- Purpose: close the mouth of a deep screw well in the top of a drone's plastic cover, so that dirt and spray stay off the screw.
- The well: round, 11.7 mm across at the cover's top face, narrowing by 0.7° a side downwards. The screw head lies more than 70 mm below.
- Fitting and removal: by hand, each time the cover comes off for service.
- Forces: only its own grip, against vibration and a low-pressure hose.
- Exposure: sun, rain, crop chemicals.
- 8,000 a year, four on each drone.

The plug has to squeeze into a tapered plastic hole again and again without tools, so it is rubber. EPDM stands sun and water well. It is compression-moulded in one piece, parted at the underside of its cap.

The stem is 12 mm across at the top, 0.3 mm more than the well's mouth, and 8 mm long. It tapers by 1° a side, so it starts easily and still presses on the wall at its lower end. A 6 mm bore up the stem leaves a wall of about 3 mm, which gives way where a solid stem would have to be forced.

The cap is 46 × 15 mm and 2.5 mm thick, with sloping edges. It reaches 17 mm past the stem at either end, so a fingernail can lift it.

The part in CadQuery (millimetres):

```python
"""Well plug."""

import cadquery as cq

plug = (
    cq.Workplane("XY")
    .placeSketch(cq.Sketch().rect(46, 15).vertices().fillet(7))
    .extrude(2.5, taper=15)
)
boss = cq.Workplane("YX").circle(12 / 2).extrude(8, taper=1)
bore = cq.Workplane("XY", origin=(0, 0, -8)).circle(6 / 2).extrude(8, taper=2)

result = plug.union(boss).cut(bore)
```
